Needed: the piston of a 4 cc two-stroke, 4,000 a year, cast in our foundry's A380 melt. Heights are above the shaft axis.
- Its pin (4.97 mm, in line with the shaft) moves between 21 and 37.
- The plated brass liner's bore is 18.00 mm at height 42 and widens downward by 1 in 400.
- The side transfer ports start at 28.5 and must open fully; the exhaust port starts at 29 and must stay covered from below at the top of the stroke.
- The head's face is at 45. The crank web reaches 12.2.
- The rod's eye is 8.6 mm across and 5.4 wide.

Gas pressure is 40 bar. Expect 200 C in the piston and 180 C in the liner, and bursts to 17,000 rpm. There will be no lapping by hand.

The ports fix the length. A crown 7.5 mm above the pin stops level with the side transfers' lower edge, and clears the head by 0.5 mm. A skirt 8.5 mm below it covers the exhaust by 0.5 mm at the top and clears the web by 0.3 mm at the bottom.

Hot, A380 outgrows the brass by about 0.012 mm. The diameter is therefore 17.98 mm, with 0.018 mm of cold play at the top; the hotter top land is relieved further. Fine turning within 0.006 mm each way, then grading to the liners, replaces lapping.

The pocket leaves 1 mm walls and a 2 mm crown. As a clamped disc, the crown sees 0.75 x 4 MPa x (8/2)^2 = 48 MPa. The bosses stand 6.2 mm apart for the rod. Only 1.4 mm remains under the pin hole, a weak spot, but the piston's own pull is small.

The part in CadQuery (millimetres):

```python
"""Piston."""

import cadquery as cq

BORE = 18
PIN_D = 5
CROWN, SKIRT, TOP_LAND = 7.5, 8.5, 1.5  # above and below the piston pin; the hot top land is relieved
PISTON_D = BORE - 0.02  # A380 outgrows the brass liner when hot, so it gets this room where a high-silicon piston is pinched cold
PISTON = [(0, -SKIRT), (PISTON_D, -SKIRT), (PISTON_D, CROWN - TOP_LAND), (BORE - 0.08, CROWN), (0, CROWN)]
SKIRT_BORE, SKIRT_DEEP, POCKET_DEEP, POCKET_R, BOSS_GAP, BOSS_W = 16, 4.6, 14, 1.6, 6.2, 7.6


def piston_pocket():
    """The hollow round the two pin bosses."""
    base = cq.Workplane("XY", origin=(0, 0, -SKIRT))
    bosses = base.rarray(BOSS_GAP + BORE, 1, 2, 1).rect(BORE, BOSS_W).extrude(POCKET_DEEP)
    return (
        base.circle(SKIRT_BORE / 2)
        .extrude(POCKET_DEEP)
        .cut(bosses)
        .edges("|Z")
        .filter(lambda e: abs(e.Center().x) > BOSS_GAP)
        .fillet(POCKET_R)
    )


skirt_bore = cq.Workplane("XY", origin=(0, 0, -SKIRT)).circle(SKIRT_BORE / 2).extrude(SKIRT_DEEP)
pin_bore = cq.Workplane("YZ").circle(PIN_D / 2).extrude(BORE, both=True)

result = (
    cq.Workplane("XZ")
    .polyline([(d / 2, z) for d, z in PISTON])
    .close()
    .revolve(360, (0, 0, 0), (0, 1, 0))
    .cut(skirt_bore)
    .cut(pin_bore)
    .cut(piston_pocket())
)
```
